- Fixed housing of a small motorised joint: covers the driver board, carries the motor, joins toy-brick beams.
- Datum: centre of underside, z up. Room: 45 x 45 mm.
- Beam pins: 4.9 mm holes, counterbores 6.2 x 0.8 mm, 8 mm grid, 7.8 mm deep.
- Motor foot: 26 mm spigot, 1 mm high, ending at z 10.8; four M2 threads on a 19 mm circle at 45°; 3 mm clocking hole, 2 mm deep, at x 10; lead slot 9 x 4 mm at x -9.75.
- Spinning magnet holder: 12 mm across, underside z 7.5, 5 mm hole.
- Slip-ring stub in that hole: 2 mm across flats, z 6.1 to 10.5. Stop it turning without side force; its plug is 4.7 mm across corners and 1.4 mm thick.
- Board: top z 2.7, holes (±9.2, ±15.9).
- Bottom cover: closes the room and both socket openings from below. Four 1.7 x 6 mm thread-forming screws, heads at z 0.4, hold it and the board.
- USB-C, 8.94 x 3.26 mm: side -y, centre z 4.8. Port, 10 x 4.6 mm: side +x, from z 2.7.
- Loads: 0.04 N m torque, 0.57 N m tilting; 48 °C.
- 100 a year.

Most fits here are loose enough for a print, and 100 a year don't pay for a mould, so this is a resin print, made boss upward. The motor recess and the sleeve holes have only 0.1 mm in all, which a print's error can use up: try the foot and the sleeves in them, and ease them where they are tight. Many common resins soften near 50 °C, too close to the 48 °C here, so order one with a heat deflection temperature of at least 70 °C at 0.45 MPa.

Five grid units give a 40 mm square, 8 mm thick, with pin holes on a 32 mm square. Walls and roof are 1.2 mm, but the roof over the port is only 0.6 mm. A 28 mm boss lifts the motor seat to z 10.8. Its recess is 26.1 mm across, and a 2.8 mm peg clocks the foot.

M2 screws would make bare resin creep, so their holes are 3.1 mm, for bonded brass sleeves.

Under the spinning holder lies a 1 mm deck, 0.4 mm clear of it. On the deck stands a fork, 4.4 mm across, inside the holder's 5 mm hole. Its 2.4 mm slot leaves the stub 0.2 mm a side: it can't spin, yet isn't pushed aside. A 5.2 x 2.2 mm window beside it passes the plug.

Both socket openings run down to the underside, so that the board goes in straight with its sockets soldered on.

The part in CadQuery (millimetres):

```python
"""Base."""

import math
import cadquery as cq

GRID = 8
PIN_D = 4.9
PIN_SINK_D, PIN_SINK = 6.2, 0.8
PLAY = 0.1  # a side, where a printed piece locates another
CLOSE = 0.05  # a side, where it centres the motor or takes a bonded sleeve
FLOAT = 0.2  # a side, where it only clears another, or keys the slip ring without pushing it aside
LEAD_IN = 0.3
BASE_W, BASE_H, BASE_R, BASE_EDGE = 40, 8, 4, 0.5
BASE_PINS = 4 * GRID
WALL = 1.2
CEILING = BASE_H - WALL
POST_R = 3.9  # round each corner hole
BOSS_D, BOSS_TOP = 28, 11.6  # carries the motor
WELL_D = 13  # room for the magnet seat, in the boss and in the foot
DECK_D, DECK_Z, DECK_T = 14.4, 6.1, 1  # floor of the well
FORK_D, FORK_W, FORK_TOP = 4.4, 2.4, 10.2  # stands on that floor, inside the encoder magnet, and keys the slip ring
PLUG_WINDOW, PLUG_WINDOW_Y = (5.2, 2.2), -3.6  # passes the slip ring's plug
ROOF_EDGE, ROOF_NOTCH, ROOF_NOTCH_W = 18.3, 17, 5.2  # the stepped notch over the port
COVER_SCREWS = (18.4, 31.8)  # spacing in x and y
SCREW_BOSS_D = 4.2
PT_PILOT = 1.5
COVER_SCREW_L, COVER_SCREW_SINK = 6, 0.4
PT_SPARE = 0.6  # pilot hole beyond the tip
MOTOR_Z = 11.8
EDGE = 0.2  # edge break on turned pieces
SPIGOT_D, SPIGOT_H = 26, 1  # centres the foot in the boss
SLEEVE_D = 3  # each M2 screw is tightened to 0.1 N m on a brass sleeve, bonded flush in the print, so that no resin bears its 250 N
FOOT_PCD, FOOT_SCREW_ANGLES = 19, (45, 135, 225, 315)
FOOT_SCREW_GRIP = 2.2
FOOT_SCREW_SINK_D = 4.3
LEAD_SLOT_X, LEAD_SLOT_L, LEAD_SLOT_W = -9.75, 9, 4  # passes the stator's plug through the foot and the boss
DOWEL_X = 10
DOWEL_HOLE_D = 3
DOWEL_H = 1.5
STUB_D = 3
STUB_FLATS = 2
PORT_W = 10
PORT_H = 4.6
PORT_L = 7.6
LOWER_PORT_X = 19.7
USB_W = 8.94
USB_H = 3.26
USB_AXIS = 2.1
BOARD_Z = 1.7
BOARD_T = 1
BOARD_TOP = BOARD_Z + BOARD_T


def polar(radius, angle):
    return radius * math.cos(math.radians(angle)), radius * math.sin(math.radians(angle))


def row(count, pitch):
    return [(k - (count - 1) / 2) * pitch for k in range(count)]


def level(z):
    return cq.Workplane("XY", origin=(0, 0, z))


FOOT_SCREWS = [polar(FOOT_PCD / 2, a) for a in FOOT_SCREW_ANGLES]
COVER_SCREW_SPOTS = [(x, y) for y in row(2, COVER_SCREWS[1]) for x in row(2, COVER_SCREWS[0])]


def turned(*corners):
    """Turned piece, from the corners (diameter, height) of its half section."""
    section = cq.Workplane("XZ").polyline([(d / 2, z) for d, z in corners]).close()
    return section.revolve(360, (0, 0, 0), (0, 1, 0))


def bay():
    """Room in the base."""
    posts = (
        level(0)
        .rarray(BASE_PINS + 2 * POST_R, BASE_PINS + 2 * POST_R, 2, 2)
        .rect(4 * POST_R, 4 * POST_R)
        .extrude(CEILING)
        .edges("|Z")
        .fillet(POST_R)
    )
    return level(0).rect(BASE_W - 2 * WALL, BASE_W - 2 * WALL).extrude(CEILING).cut(posts)


def base_slab():
    return (
        level(0)
        .rect(BASE_W, BASE_W)
        .extrude(BASE_H)
        .edges("|Z")
        .fillet(BASE_R)
        .faces("|Z")
        .edges()
        .fillet(BASE_EDGE)
    )


seat, recess_d, floor, key = MOTOR_Z - SPIGOT_H, SPIGOT_D + 2 * CLOSE, DECK_Z + DECK_T, STUB_FLATS / 2 + FLOAT

# Motor boss, with a recess for the foot's spigot and the peg that clocks it
boss = turned(
    (0, BASE_H),
    (BOSS_D, BASE_H),
    (BOSS_D, BOSS_TOP),
    (recess_d + 2 * LEAD_IN, BOSS_TOP),
    (recess_d, BOSS_TOP - LEAD_IN),
    (recess_d, seat),
    (0, seat),
)
peg = level(seat).moveTo(DOWEL_X, 0).circle(DOWEL_HOLE_D / 2 - PLAY).extrude(DOWEL_H).faces(">Z").chamfer(LEAD_IN)
base = base_slab().union(boss).union(peg)

# Room for the board, its four bosses, and the deck under the encoder magnet
base = base.cut(bay())
base = base.newObject(base.faces("<Z").val().innerWires()[0].Edges()).chamfer(LEAD_IN)
screw_bosses = level(BOARD_TOP).pushPoints(COVER_SCREW_SPOTS).circle(SCREW_BOSS_D / 2).extrude(CEILING - BOARD_TOP)
webs = (
    level(BOARD_TOP)
    .pushPoints([(x, math.copysign((abs(y) + BASE_W / 2 - WALL) / 2, y)) for x, y in COVER_SCREW_SPOTS])
    .rect(SCREW_BOSS_D, BASE_W / 2 - WALL - COVER_SCREWS[1] / 2)
    .extrude(CEILING - BOARD_TOP)
)
deck = level(DECK_Z).circle(DECK_D / 2).extrude(CEILING - DECK_Z)
base = base.union(screw_bosses.union(webs)).union(deck)
pilot_top = COVER_SCREW_SINK + COVER_SCREW_L + PT_SPARE
pilot = turned(
    (0, BOARD_TOP),
    (PT_PILOT + 2 * LEAD_IN, BOARD_TOP),
    (PT_PILOT, BOARD_TOP + LEAD_IN),
    (PT_PILOT, pilot_top),
    (0, pilot_top),
)
for x, y in COVER_SCREW_SPOTS:
    base = base.cut(pilot.translate((x, y, 0)))
base = base.cut(
    turned((0, floor), (WELL_D, floor), (WELL_D, seat - LEAD_IN), (WELL_D + 2 * LEAD_IN, seat), (0, seat))
)

# Fork for the slip ring's stub; its slot runs on into the window for the plug
fork = turned(
    (0, floor), (FORK_D, floor), (FORK_D, FORK_TOP - EDGE), (FORK_D - 2 * EDGE, FORK_TOP), (0, FORK_TOP)
).intersect(level(0).rect(2 * FORK_D, FORK_W).extrude(2 * FORK_TOP))
fork_slot = (
    cq.Workplane("XZ", origin=(0, STUB_D / 2 + FLOAT, 0))
    .polyline(
        [
            (-key, DECK_Z),
            (key, DECK_Z),
            (key, FORK_TOP - LEAD_IN),
            (key + LEAD_IN, FORK_TOP),
            (-key - LEAD_IN, FORK_TOP),
            (-key, FORK_TOP - LEAD_IN),
        ]
    )
    .close()
    .extrude(STUB_D / 2 + FLOAT - PLUG_WINDOW_Y)
)
plug_window = (
    level(DECK_Z).moveTo(0, PLUG_WINDOW_Y).rect(*PLUG_WINDOW).extrude(DECK_T).edges("|Z").fillet(LEAD_IN)
)
base = base.union(fork).cut(fork_slot).cut(plug_window)

# Way for the stator's plug, and the seats of the foot's screws and their sleeves
base = base.cut(
    level(CEILING).moveTo(LEAD_SLOT_X, 0).slot2D(LEAD_SLOT_L, LEAD_SLOT_W, 90).extrude(seat - CEILING)
)
sleeve_hole_d = SLEEVE_D + 2 * CLOSE
screw_seat = turned(
    (0, CEILING),
    (FOOT_SCREW_SINK_D, CEILING),
    (FOOT_SCREW_SINK_D, seat - FOOT_SCREW_GRIP),
    (sleeve_hole_d, seat - FOOT_SCREW_GRIP),
    (sleeve_hole_d, seat - LEAD_IN),
    (sleeve_hole_d + 2 * LEAD_IN, seat),
    (0, seat),
)
for x, y in FOOT_SCREWS:
    base = base.cut(screw_seat.translate((x, y, 0)))

# Corner pin holes, counterbored on both faces
pin_holes = level(0).rarray(BASE_PINS, BASE_PINS, 2, 2).circle(PIN_D / 2).extrude(BASE_H)
pin_sinks = level(0).rarray(BASE_PINS, BASE_PINS, 2, 2).circle(PIN_SINK_D / 2).extrude(PIN_SINK)
base = base.cut(pin_holes).cut(pin_sinks).cut(pin_sinks.translate((0, 0, BASE_H - PIN_SINK)))

# The USB-C slot and the port's slot are open below; the cover's tabs close them
usb_opening = (
    cq.Workplane("XZ", origin=(0, -BASE_W / 2, 0))
    .moveTo(0, BOARD_TOP + USB_AXIS)
    .slot2D(USB_W + 2 * PLAY, USB_H + 2 * PLAY)
    .extrude(-2 * WALL)
)
usb_way = (
    level(0).moveTo(0, -BASE_W / 2 + WALL).rect(USB_W + 2 * PLAY, 2 * WALL).extrude(BOARD_TOP + USB_AXIS)
)
port = (
    level(0)
    .moveTo(LOWER_PORT_X - PORT_L - PLAY, 0)
    .rect(BASE_W / 2, PORT_W + 2 * PLAY, centered=(False, True))
    .extrude(BOARD_TOP + PORT_H + PLAY)
)
roof_edge = (
    level(CEILING).moveTo(ROOF_EDGE, 0).rect(BASE_R, PORT_W + 2 * PLAY, centered=(False, True)).extrude(WALL)
)
roof_notch = level(CEILING).moveTo(ROOF_NOTCH, 0).rect(BASE_R, ROOF_NOTCH_W, centered=(False, True)).extrude(WALL)
base = base.cut(usb_opening).cut(usb_way).cut(port).cut(roof_edge).cut(roof_notch)

result = base
```
